- Closes a loading gap in the side wall of a machine guard, and lets the operator watch the cut. Datum: the guard's front face at floor level; y backward, z up, door closed.
- Gap: from y = 2545 to 3560, above a sill at z = 565. The guard ends at z = 1380.
- The door slides forward 716 mm, inside the wall, on two level rails at z = 620 and 1090. On each run two blocks, at y = 2283 and 2453, with four M4 threads on a 26 mm square.
- A fork at y = 3120 steadies the lower edge, which must be at z = 525 and 24 mm thick.
- A clear pane is bonded behind the viewing area. A bridge handle needs two M8 screws 180 mm apart, near the closing edge.
- Ribs of steel tube, 30 x 20 x 2 mm, are stitch welded to the inside: four round the viewing area, the foremost at y = 2858 to 2888, and two at the blocks, from y = 2245 to 2597, at z = 898 and 1222.
- The safety switch's magnet, 40 x 10 mm, is glued to the outer face at y = 3200, z = 570.
- Chips strike it; people lean on it.
- 30 a year.

All four blocks sit at the front end, so that the rails stay out of the gap. The leaf therefore reaches from y = 2235, past the blocks, to 3556. It laps the front edge of the gap by 310 mm and the sill by 40 mm, which stops most chips without a seal. The closing edge ends 4 mm short of the gap's rear edge and laps nothing, so some chips get out there.

It is 2 mm DC01 sheet, cut by laser and folded 24 mm deep on all four edges. The fold stiffens the leaf and gives the fork its 24 mm.

People lean on the door, so ribs must run from the blocks to the viewing area. As drawn, those at the blocks end at y = 2597, and the door is too weak to lean on. Only the skin and its folds, whose section modulus is 720 mm³, carry from there to 2858. A push of 300 N at the handle, 931 mm away, bends them to 390 MPa, and DC01 may yield at 140. The fork holds only the lower edge, and lets go of it when the door is wide open. The door must not be made with these ribs. Their designer is therefore asked for three ribs at the blocks instead of two, each 612 mm long, from y = 2245 to 2857, at z = 655, 1125 and 1222, and for all ribs to be welded to each other where they meet. The lower two lie just above the blocks' screws, and clear their heads by 3.5 mm. The leaf needs no holes for them.

The third rib is there because the handle is level with the upper rail, so that the upper half of the leaf may have to take the whole push. With two ribs that half has a section modulus of about 2800 mm³. At the rear blocks, 1075 mm from the handle, the stress is 300 x 1075 / 2800 = 115 MPa; with one rib it would be about 195.

The viewing area is 545 x 575 mm, set toward the closing edge, where it faces the gap. It is cut as a lattice of 4 x 5 cells with 12 mm bars. The bars back up the pane and keep the sheet in one piece.

The blocks are screwed through 4.5 mm holes. The handle's holes are 28 mm from the closing edge, at z = 980 and 1160.

CAD program (CadQuery, mm):

```python
"""Right sliding door, closed. x is minus the brief's y, y is its z, and z points into the machine from the leaf's outer face."""

import math

import cadquery as cq


def both(half, about=0):
    return about - half, about + half


def grid(us, vs):
    return [(u, v) for u in us for v in vs]


CLEAR = {4: 4.5, 8: 9}
BLOCK_HOLES = (26, 26)
SHEET, WIDE_BEND = 2, 6  # the inside radius of the long folds
SLIDE_FLANGE = 24
LATTICE_BAR = 12
HANDLE_HOLES = both(90)
SLIDE_YS = (2235, 3556)
SLIDE_ZS = (525, 1360)
SLIDE_LATTICE, SLIDE_WINDOW, SLIDE_HANDLE = (545, 575, 4, 5), (372, 898), (28, 1070)  # from the closing edge; height
TRACK_ZS = (620, 1090)
SLIDE_BLOCK_YS = (2283, 2453)


def around(centres, pattern):
    return [(u + a, v + b) for u, v in centres for a, b in pattern]


def tray(us, vs, depth):
    """A square-cornered panel on z = 0 with every edge folded up to `depth`."""
    bend = WIDE_BEND + SHEET
    u0, u1 = us[0] + bend, us[1] - bend
    v0, v1 = vs[0] + bend, vs[1] - bend
    width, height = u1 - u0, v1 - v0
    body = cq.Workplane("XY").box(width, height, SHEET, centered=False).translate((u0, v0, 0))

    # Each fold: its first corner, the way inward, the way along it and its length
    folds = [
        ((u0, v0), (0, 1, 0), (1, 0, 0), width),
        ((u1, v0), (-1, 0, 0), (0, 1, 0), height),
        ((u1, v1), (0, -1, 0), (-1, 0, 0), width),
        ((u0, v1), (1, 0, 0), (0, -1, 0), height),
    ]
    s = math.sqrt(0.5)
    for (u, v), inward, way, length in folds:
        lip = (
            cq.Workplane(cq.Plane(origin=(u, v, 0), xDir=inward, normal=way))
            .workplane(offset=1)
            .moveTo(0, 0)
            .threePointArc((-bend * s, bend - bend * s), (-bend, bend))
            .lineTo(-bend, depth)
            .lineTo(-WIDE_BEND, depth)
            .lineTo(-WIDE_BEND, bend)
            .threePointArc((-WIDE_BEND * s, bend - WIDE_BEND * s), (0, SHEET))
            .close()
            .extrude(length - 2)
        )
        body = body.union(lip)
    return body


def lattice(centre, w, h, columns, rows):
    pitch = (w + LATTICE_BAR) / columns, (h + LATTICE_BAR) / rows
    return (
        cq.Workplane("XY")
        .center(*centre)
        .rarray(*pitch, columns, rows)
        .rect(pitch[0] - LATTICE_BAR, pitch[1] - LATTICE_BAR)
        .extrude(SHEET)
    )


def drill(points, d):
    return cq.Workplane("XY").pushPoints(points).circle(d / 2).extrude(SHEET)


def sliding_door(ys):
    block_holes = grid(*(both(v / 2) for v in BLOCK_HOLES))
    return (
        tray(ys, SLIDE_ZS, SLIDE_FLANGE)
        .cut(lattice((ys[1] - SLIDE_WINDOW[0], SLIDE_WINDOW[1]), *SLIDE_LATTICE))
        .cut(drill(around(grid(SLIDE_BLOCK_YS, TRACK_ZS), block_holes), CLEAR[4]))
        .cut(drill([(ys[1] - SLIDE_HANDLE[0], SLIDE_HANDLE[1] + z) for z in HANDLE_HOLES], CLEAR[8]))
    )


result = sliding_door(SLIDE_YS).mirror("YZ")
```
